This part closes the rear of a 200 W servo motor, holds the rotor's rear bearing and carries the angle sensor; 300 are needed a year. From the housing's rear face, on the motor axis, the neighbours are: a 58 mm wide housing with a 52 mm bore and M3 threads at (±25.7, ±15); a 10 x 26 x 8 mm bearing reaching 8 mm forward, with a spring washer 1.1 mm high behind it pushing with 45 N; and a 10 mm shaft running out to the rear. The sensor's cover closes on a 0.5 mm rubber gasket and has a 50 mm bore and M2.5 screws at (±16.8, ±25.2), and its board stands on three M2.5 studs, 6 mm long, on a 33 mm circle at 0, 120 and 240 degrees, their feet 8 mm behind the datum. Motor wires pass in a 6 mm bush at (-20, 4), a rubber cable stem 7.4 mm wide and 4.9 mm deep enters from -x at y = -6.5, and an M3 earth screw sits at (-15.5, 13.5). Oil mist must stay out.

The bearing must run true to the housing, so its 26 mm seat and the 51.96 mm spigot that enters the housing are both turned from the front. The material is 6061 bar: the loads are small and the piece has many threads. The seat goes 1.1 mm deeper than the bearing's rear face, which is the room for the spring washer.

The plate is 6 mm thick. Notches 3 mm deep sink the M3 heads level with the rear face, so the cover closes over them, and leave 3 mm under each head. A 49.9 mm spigot, 2 mm high, centres the cover.

The outline is milled to a 58 mm cross. The stud and earth holes are blind. The cable slot is 7 mm wide and 4.5 mm deep, 0.4 mm less than the rubber stem each way, so the closed cover squeezes the stem tight.

The part in build123d (millimetres):

```python
"""Rear bracket. z = 0 is the plate's rear face and +z points forward, so the housing's rear face, the brief's datum, lies at z = 6."""

from math import cos, hypot, radians, sin
from build123d import *

CORNERS_D = 80
LEAD_IN = 0.5
SPIGOT_PLAY = 0.04
SLIP = 0.1
CLEARANCE = {2.5: 2.9, 3: 3.4, 4: 4.5, 6: 6.6}
REAR_BEARING = (10, 26, 8)
WAVE_HIGH = 1.1
MOTOR_SIDE = 58
ARM_W = 36
TIE_HOLES = [(sx * 25.7, sy * 15) for sx in (1, -1) for sy in (1, -1)]
TIE_NOTCH_W = 7
TIE_GRIP = 3
STATOR_D = 52
SPIGOT_L = 3
BRACKET_T = 6
BRACKET_W = 40
BRACKET_BOSS_D, BRACKET_BOSS_L, BRACKET_SHAFT_D, COVER_SPIGOT_L = 33, 9, 11, 2
LEAD_HOLE_D, LEAD_HOLE, EARTH_HOLE, EARTH_THREAD = 6, (-20, 4), (-15.5, 13.5), 6.5
BUSH_Y = -6.5
BUSH_SLOT_W = 7
BUSH_SLOT_DEPTH = 4.5
BUSH_SLOT_END = -18
BRACKET_ROOT_R = 2.2
COVER_BORE = 50
COVER_HOLES = [(sx * 16.8, sy * 25.2) for sx in (1, -1) for sy in (1, -1)]
POST_CIRCLE = 33
POST_STUD = 6
POST_ANGLES = (0, 120, 240)
BRACKET_OUTSIDE = [(COVER_BORE - SLIP, -COVER_SPIGOT_L, LEAD_IN), (COVER_BORE - SLIP, 0), (CORNERS_D, 0), (CORNERS_D, BRACKET_T), (STATOR_D - SPIGOT_PLAY, BRACKET_T),
                   (STATOR_D - SPIGOT_PLAY, BRACKET_T + SPIGOT_L, LEAD_IN), (BRACKET_BOSS_D, BRACKET_T + SPIGOT_L), (BRACKET_BOSS_D, BRACKET_T + BRACKET_BOSS_L, LEAD_IN)]
BRACKET_INSIDE = [(BRACKET_SHAFT_D, -COVER_SPIGOT_L), (BRACKET_SHAFT_D, BRACKET_T - WAVE_HIGH), (REAR_BEARING[1], BRACKET_T - WAVE_HIGH), (REAR_BEARING[1], BRACKET_T + BRACKET_BOSS_L, LEAD_IN)]


def polar(radius, angle):
    return radius * cos(radians(angle)), radius * sin(radians(angle))


def on_circle(diameter, angles=(45, 135, 225, 315)):
    return [polar(diameter / 2, angle) for angle in angles]


POST_HOLES = on_circle(POST_CIRCLE, POST_ANGLES)


def outline(outside, inside=None):
    """Half section as (radius, z, radius of the arc that ends there), with its square corners chamfered or rounded."""
    corners = outside + (inside or [(0, outside[0][1]), (0, outside[-1][1])])[::-1]
    spots, points = [Vector(c[0] / 2, c[1]) for c in corners], []
    for k, (corner, spot) in enumerate(zip(corners, spots)):
        edge = corner[2] if len(corner) > 2 else 0
        if edge:
            before, after = (spot + (other - spot).normalized() * abs(edge) for other in (spots[k - 1], spots[(k + 1) % len(spots)]))
            points += [(before.X, before.Y, 0), (after.X, after.Y, max(-edge, 0))]
        else:
            points.append((spot.X, spot.Y, 0))
    return points


def half_section(outside, inside=None):
    points = outline(outside, inside)
    with BuildSketch(Plane.XZ) as section:
        with BuildLine():
            for start, end in zip(points, points[1:] + points[:1]):
                if end[2]:
                    RadiusArc(start[:2], end[:2], end[2])
                else:
                    Line(start[:2], end[:2])
        make_face()
    return section.sketch


def bracket_outline():
    with BuildSketch() as plate:
        Rectangle(MOTOR_SIDE, ARM_W)
        Rectangle(BRACKET_W, MOTOR_SIDE)
        fillet([v for v in plate.vertices() if hypot(v.X, v.Y) < MOTOR_SIDE / 2], BRACKET_ROOT_R)
    return plate.sketch


def tie_notches(open_corner=False):
    """Room for the heads of the housing's screws, open to the sides."""
    with BuildSketch() as notches:
        for x, y in TIE_HOLES:
            with Locations((x + TIE_NOTCH_W / 2 * x / abs(x), y + open_corner * TIE_NOTCH_W / 2 * y / abs(y))):
                if open_corner:
                    RectangleRounded(2 * TIE_NOTCH_W - 1, 2 * TIE_NOTCH_W - 1, TIE_NOTCH_W / 2 - 0.5)
                else:
                    SlotOverall(2 * TIE_NOTCH_W, TIE_NOTCH_W)
    return notches.sketch


def bush_slot():
    with BuildSketch() as slot:
        with Locations((BUSH_SLOT_END, BUSH_Y)):
            SlotOverall(MOTOR_SIDE / 3, BUSH_SLOT_W)
    return Pos(-MOTOR_SIDE / 6, 0) * slot.sketch


def bores(spots, diameter, z):
    with BuildSketch(Plane.XY.offset(z)) as circles:
        with Locations(*spots):
            Circle(diameter / 2)
    return circles.sketch


with BuildPart() as bracket:
    revolve(half_section(BRACKET_OUTSIDE, BRACKET_INSIDE), Axis.Z)
    extrude(bracket_outline(), MOTOR_SIDE, both=True, mode=Mode.INTERSECT)
    extrude(tie_notches(open_corner=True), BRACKET_T - TIE_GRIP, mode=Mode.SUBTRACT)
    extrude(bush_slot(), BUSH_SLOT_DEPTH, both=True, mode=Mode.SUBTRACT)
    extrude(bores(TIE_HOLES, CLEARANCE[3], 0), BRACKET_T, mode=Mode.SUBTRACT)
    extrude(bores(COVER_HOLES, 2.5, 0), BRACKET_T, mode=Mode.SUBTRACT)
    extrude(bores(POST_HOLES, 2.5, -COVER_SPIGOT_L), POST_STUD + 1, mode=Mode.SUBTRACT)
    extrude(bores([EARTH_HOLE], 3, -COVER_SPIGOT_L), EARTH_THREAD, mode=Mode.SUBTRACT)
    with Locations(LEAD_HOLE):
        Hole(LEAD_HOLE_D / 2)

result = bracket.part
```
